A drone's two lift batteries, 8 kg each, hang side by side under a flat tray and are held up by two of these parts. Taking the tray's underside and the centreline as datum, the packs together are 260 mm wide. Their bottoms lie 109 mm down, with a groove 3 mm deep and 25.4 mm wide across them for each part. The groove's floor is rounded to 4 mm where it meets the packs' sides. A foam strip between tray and packs is 6 mm thick and should be squeezed to 4. The tray has M5 nuts 148 mm to each side. The load is 3.2 g downward, and equipment sits directly below, so nothing may stand out under the packs. The packs are changed from below with a hand tool. With 12 aircraft a year, 24 are needed.

The strap is a hat: a flat bottom, two legs, and two ears that screw up against the tray. Inside it is 260.6 mm wide and 106 mm deep, which squeezes the foam to 4 mm when the ears are home.

Each strap carries 8 kg x 3.2 g = 251 N. Spread evenly over the bottom, that bends the corners by about 4,500 N mm. At 25 x 3.04 mm the stress is some 117 MPa, within the reach of 5052-H32. The same 3.04 mm fills the groove, so the strap ends level with the packs, and the groove keeps them from sliding fore and aft.

It is laser-cut and bent four times. The ears are 30 mm long, with one 5.5 mm hole each in line with the nuts.

The part in CadQuery (millimetres):

```python
"""Battery strap, drawn upside down: its ears lie on z = 0, the tray's underside, and z points down to the packs' bottoms."""

import cadquery as cq

SEAM = 0.6
STRAP_W = 25
STRAP_T = {"tank": 1.21, "battery": 3.04}
STRAP_EAR = 30
BATTERY = (130, 350, 105)
STRAP_GROOVE = 3
PAD_T = 4
CLEAR = {3: 3.4, 4: 4.5, 5: 5.5, 6: 6.6, 8: 9, 10: 10.5}


def strap_screws(width, ys):
    return [(side * (width / 2 + STRAP_EAR * 0.6), y) for y in ys for side in (-1, 1)]


width = 2 * BATTERY[0]
height = BATTERY[2] - STRAP_GROOVE + PAD_T
r = STRAP_T["battery"]
t = STRAP_T["battery"]

half = width / 2 + SEAM / 2
strap = (
    cq.Workplane("XZ")
    .polyline([(0, height), (half, height), (half, 0), (half + STRAP_EAR, 0), (half + STRAP_EAR, t), (half + t, t), (half + t, height + t), (0, height + t)])
    .close()
    .extrude(STRAP_W / 2, both=True)
)
for (x, z), radius in (((half, height), r), ((half + t, height + t), r + t), ((half, 0), 2 * t), ((half + t, t), t)):
    strap = strap.edges("|Y").edges(cq.selectors.NearestToPointSelector((x, 0, z))).fillet(radius)
strap = strap.mirror("YZ", union=True)

screws = cq.Workplane("XY").pushPoints(strap_screws(width, [0])).circle(CLEAR[5] / 2).extrude(2 * t, both=True)
strap = strap.cut(screws)

result = strap
```
